This piece closes a suction chamber in a robot vacuum's floor and carries the blower. Positions are from the robot's centre, y rearward; heights from the chamber's rim.

The rim runs round x ±36, y 44 to 138, with 6 mm corners and a gasket squeezed to 1 mm. Cored pillars, 1 mm above the rim, stand at (±29.5, 62) and (±26, 131.5).

Air arrives from the bin's outlet, x ±30, y 48.5 to 54.5, height 6.4, through a 2 mm gasket that wants to be squeezed to 1.4. It leaves into the blower's 28 mm inlet at (0, 102), height 7, through a foam ring of 30 mm bore. The blower's ears rest at height 9, at (±30, 72) and (-35, 126). All screws are 2.2 mm.

In front, a dust duct lacks its wall along the rim from x 3.5 to 36 and round the corner to y 51.5, up to 3.8.

Suction reaches 30 kPa. 200,000 a year.

Everything here stands on one flat lid, so I mould it in ABS as a 2 mm plate with the ports and posts on top.

A collar round a 59.6 × 5.6 mm slot rises to height 5.0, which leaves the bin's gasket its 1.4 mm. A 30 mm hole feeds the blower. Three posts, 6 mm tall and cored for the screws, carry its ears at height 9; the foam ring sits round the hole. One post lies at the plate's edge, so the plate has a small ear there. Along the front and round the corner a low lip, 1.6 mm thick, completes the dust duct's wall up to 3.8. Four 2.4 mm holes match the pillars.

Suction pulls the plate down onto its gasket, so the long edges need no screws. But 30 kPa over 72 × 94 mm is about 200 N. A plain plate would see about 15 MPa away from the holes and bow 2 to 3 mm with the inlet blocked. The collar helps a little, but the slot cuts most of the plate off from its front edge. Even a plain plate would sink about 1 mm at the collar's rear side, and the bin's gasket can follow by only 0.6 mm, so without support that seal would open.

So the plate has three 3 mm posts beneath it, at (0, 59), (0, 82) and (0, 122), ending 0.2 mm above the chamber's floor, which lies 12.6 mm below the rim. They halve the 72 mm span, which cuts the bow to about a sixteenth, 0.2 mm; with the gap that makes 0.4 mm at the collar, and leaves the bin's gasket 0.2 mm of its squeeze. The seals are to be tested in that state.

CAD program (CadQuery, mm):

```python
"""Duct cover. Heights count from the ground under the robot; the chamber's rim is at z = 37."""

from math import radians, tan
import cadquery as cq

DRAFT = 0.7
SLOPE = tan(radians(DRAFT))
WALL, THIN, LAND = 2, 1.6, 2.9
SMALL_PILOT, SMALL_CLEAR, SMALL_BOSS = 1.7, 2.4, 2.5  # 2.2 mm thread-forming screws: holes across, boss radius
BIN_Z = 43.4
WELL_Z = 41
OUTLET = (-30, 30, 48.5, 54.5)
DOOR, PLENUM, PLENUM_TOP = (48, 60, 39, 47), (-36, 36, 44, 138), 38
EMPTYING_PORT = (8, 31, 37.6, 43.6)  # the dust duct's opening in the robot's floor
EMPTYING_DUCT = (EMPTYING_PORT[0], *DOOR[1:])
PLENUM_SCREWS = ((-29.5, 62), (29.5, 62), (-26, 131.5), (26, 131.5))
BLOWER = (0, 102)
BLOWER_Z = 44
BLOWER_SCREWS = ((-30, 72), (30, 72), (-35, 126))
REAR_FLOOR_TOP = 24.4  # the chamber's floor
PROPS = ((0, 59), (0, 82), (0, 122))


def level(z):
    return cq.Workplane("XY", origin=(0, 0, z))


def grown(sides, by, r=1.5):
    x0, x1, y0, y1 = sides
    return (
        cq.Sketch()
        .push([((x0 + x1) / 2, (y0 + y1) / 2)])
        .rect(x1 - x0 + 2 * by, y1 - y0 + 2 * by)
        .reset()
        .vertices()
        .fillet(r)
    )


def boss(at, root, top, r):
    """A drafted round boss of radius r at its top."""
    height = abs(top - root)
    way = cq.Vector(0, 0, 1 if top > root else -1)
    return cq.Workplane(obj=cq.Solid.makeCone(r + height * SLOPE, r, height, cq.Vector(*at, root), way))


def pilot(d, mouth, floor, lead=0.3):
    """A cored hole with a lead-in chamfer, drafted down to the land at its floor."""
    wide = d / 2 + SLOPE * (mouth - floor - LAND)
    return (
        cq.Workplane("XZ")
        .polyline([
            (0, mouth),
            (wide + lead, mouth),
            (wide, mouth - lead),
            (d / 2, floor + LAND),
            (d / 2, floor),
            (0, floor),
        ])
        .close()
        .revolve(360, (0, 0), (0, 1))
    )


def make_duct_cover():
    top = PLENUM_TOP + WALL
    cover = level(PLENUM_TOP).placeSketch(grown(PLENUM, 0, 6)).extrude(WALL)
    cover = cover.union(level(PLENUM_TOP).pushPoints(BLOWER_SCREWS).circle(4).extrude(WALL))
    cover = cover.union(level(top).placeSketch(grown(OUTLET, 2, 2.5)).extrude(BIN_Z - 1.4 - top))

    # closes the emptying duct
    height = WELL_Z - 0.2 - top
    rib = (
        level(top).placeSketch(grown(PLENUM, 0, 6)).extrude(height)
        .cut(level(top).placeSketch(grown(PLENUM, -THIN, 6 - THIN)).extrude(height))
        .intersect(level(top).placeSketch(grown(EMPTYING_DUCT, 4.5)).extrude(height))
    )
    cover = cover.union(rib)

    for at in BLOWER_SCREWS:
        cover = cover.union(boss(at, top, BLOWER_Z + 2, SMALL_BOSS))
    for x, y in BLOWER_SCREWS:
        cover = cover.cut(pilot(SMALL_PILOT, BLOWER_Z + 2, top).translate((x, y, 0)))
    for at in PROPS:
        cover = cover.union(boss(at, PLENUM_TOP, REAR_FLOOR_TOP + 0.2, 1.5))  # meet the floor when suction bows the plate

    outlet = (
        level(BIN_Z - 1.4)
        .placeSketch(grown(OUTLET, -0.2))
        .extrude(PLENUM_TOP - (BIN_Z - 1.4), taper=DRAFT)
    )
    cover = cover.cut(outlet)
    cover = cover.cut(level(PLENUM_TOP).pushPoints([BLOWER]).circle(30 / 2).extrude(WALL))
    cover = cover.cut(level(PLENUM_TOP).pushPoints(PLENUM_SCREWS).circle(SMALL_CLEAR / 2).extrude(WALL))
    return cover


result = make_duct_cover()
```
